At 8,000 rpm a small motor drives the first reduction of a pool vacuum through this gear, which sits on the motor's plain 2.3 mm steel shaft. It meshes with an acetal wheel of 38 teeth, module 0.5, 20 degree pressure angle and profile shift -0.3, at 12.5 mm centres. Measured from the motor's face, the wheel's teeth lie from 3.2 to 7.2 mm, the motor's boss ends at 2.4 mm, its shaft at 7.8 mm, and another shaft begins at 8.6 mm. In a jam the torque reaches 0.03 N m; the gear room is dry and greased, and 30,000 drives are built a year.

Centres of 12.5 mm at module 0.5 make 50 teeth in all, so this gear has 12. With so few, a standard tooth would be undercut at its root. A profile shift of +0.3 avoids that and matches the wheel's -0.3, so the centre distance stays as it is.

Brass runs well against acetal, carries heat away from the mesh and cuts cleanly. I turn and ream the blank, part it off, then hob the teeth on the finished bore so that they run true at 8,000 rpm.

It is 4.8 mm wide and sits from 3.0 to 7.8 mm, so it covers the wheel's 4 mm with some to spare at both ends.

The bore is 2.28 mm, a press fit of 0.02 mm. To hold 0.03 N m with a friction of 0.1 the fit needs about 8 MPa of pressure, far less than that interference gives. The wall between bore and tooth root is 1.4 mm, so no key or grub screw would fit, and none is needed.

The model, in CadQuery:

```python
"""Pinion. z = 0 is its end toward the motor, 3 mm from the motor's face; the bore's lead-in is at that end."""

from math import acos, cos, degrees, radians, sin, tan
import cadquery as cq

LEAD_IN = 0.4
SIDES = (-1, 1)
MOTOR_SHAFT_D = 2.3
MODULE = 0.5
PINION_TEETH = 12
SHIFT = 0.3
BACKLASH = 0.06
PINION_W = 4.8
PINION_BORE_D = MOTOR_SHAFT_D - 0.02


def polar(r, angle):
    return (r * cos(radians(angle)), r * sin(radians(angle)))


def gear_outline(teeth, shift):
    """Involute teeth of 20 degrees, the first on +X."""
    pressure, pitch = radians(20), MODULE * teeth / 2
    base, tip, root = pitch * cos(pressure), pitch + MODULE * (1 + shift), pitch - MODULE * (1.25 - shift)
    involute = lambda angle: degrees(tan(angle) - angle)
    at_base = 90 / teeth + degrees((MODULE * shift * tan(pressure) - BACKLASH / 2) / pitch) + involute(pressure)
    # the root lies below the base circle, so each flank runs on radially to it
    flank = [(r, at_base - involute(acos(min(base / r, 1)))) for r in (base, (base + tip) / 2, tip)]
    sketch = cq.Workplane("XY").moveTo(*polar(root, -at_base))
    for k in range(teeth):
        middle = 360 * k / teeth
        rising, falling = ([polar(r, middle + s * a) for r, a in flank] for s in SIDES)
        sketch = (
            sketch.lineTo(*rising[0])
            .threePointArc(rising[1], rising[2])
            .lineTo(*falling[2])
            .threePointArc(falling[1], falling[0])
            .lineTo(*polar(root, middle + at_base))
            .lineTo(*polar(root, middle + 360 / teeth - at_base))
        )
    return sketch.close()


result = (
    gear_outline(PINION_TEETH, SHIFT)
    .moveTo(0, 0)
    .circle(PINION_BORE_D / 2)
    .extrude(PINION_W)
    .faces("<Z")
    .edges(cq.selectors.NearestToPointSelector((0, 0, 0)))
    .chamfer(LEAD_IN)
)
```
